Please design the end cover for a column bearing on a brick clamp. A vertical Ø115 column turns without end in this bearing, and also slides up and down by 75 mm. Brick dust and rain must stay out.

The housing is a steel tube, Ø150 outside, with a Ø120 seat. A plain bush with a 2.5 mm wall lies in the seat, flush with the housing's end, and must not creep out. Four M5 threads, 16 deep, are in that end on a Ø139 circle. The screws are countersunk M5 × 30.

The cover also carries a bought wiper ring, 115 × 125 × 7 mm, steel cased, which faces outward. The column must never rub on the cover. Both ends of the housing get one, so 80 are needed a year.

The cover is a ring, so it is turned from S355, then drilled, countersunk and painted.

Its bore is Ø117. That leaves 1 mm all round the column, yet the ring still overlaps the end of the bush and keeps it in. The wiper presses into a Ø125 recess, 7 mm deep, with a 1 mm lead-in.

The ring is 16 mm thick, so 9 mm stay under the wiper and the 30 mm screws reach 14 mm into threads of 16. The outside is Ø160, wider than the housing. The screw heads are 11.2 mm wide on a Ø139 circle, so their edges come out to Ø150; the extra width leaves almost 5 mm of metal outside them.

The model, in build123d:

```python
"""Collar cap."""

from collections import namedtuple
from build123d import *

Thread = namedtuple("Thread", "d pitch core clear")
Bearing = namedtuple("Bearing", "shaft seat outer length bush")
M5 = Thread(5, 0.8, 4.2, 5.5)
SUNK_HEAD = 2.24  # ISO 10642: head over thread diameter
lead_in = 1
COLLAR = Bearing(115, 120, 150, 192, 50)  # wrapped bushes to ISO 3547, whose PTFE lining lets the column float when one end of the jaws lands first
wiper_cap_t, wiper_cap_rim = 16, 22.5
wiper_t = 7
wiper_rim = 5
cap_gap = 1
cap_screws = 4
cap_screw_rim = 12


def ring(outer, inner):
    with BuildSketch() as section:
        Circle(outer / 2)
        Circle(inner / 2, mode=Mode.SUBTRACT)
    return section.sketch


def screw_circle(size):
    return size.shaft / 2 + cap_screw_rim


size = COLLAR

with BuildPart() as part:
    extrude(ring(size.shaft + 2 * wiper_cap_rim, size.shaft + 2 * cap_gap), wiper_cap_t)
    with Locations((0, 0, wiper_cap_t)):
        CounterSinkHole(size.shaft / 2 + wiper_rim, size.shaft / 2 + wiper_rim + lead_in, wiper_t, 90)
        with PolarLocations(screw_circle(size), cap_screws, 45):
            CounterSinkHole(M5.clear / 2, SUNK_HEAD * M5.d / 2, counter_sink_angle=90)

result = part.part
```
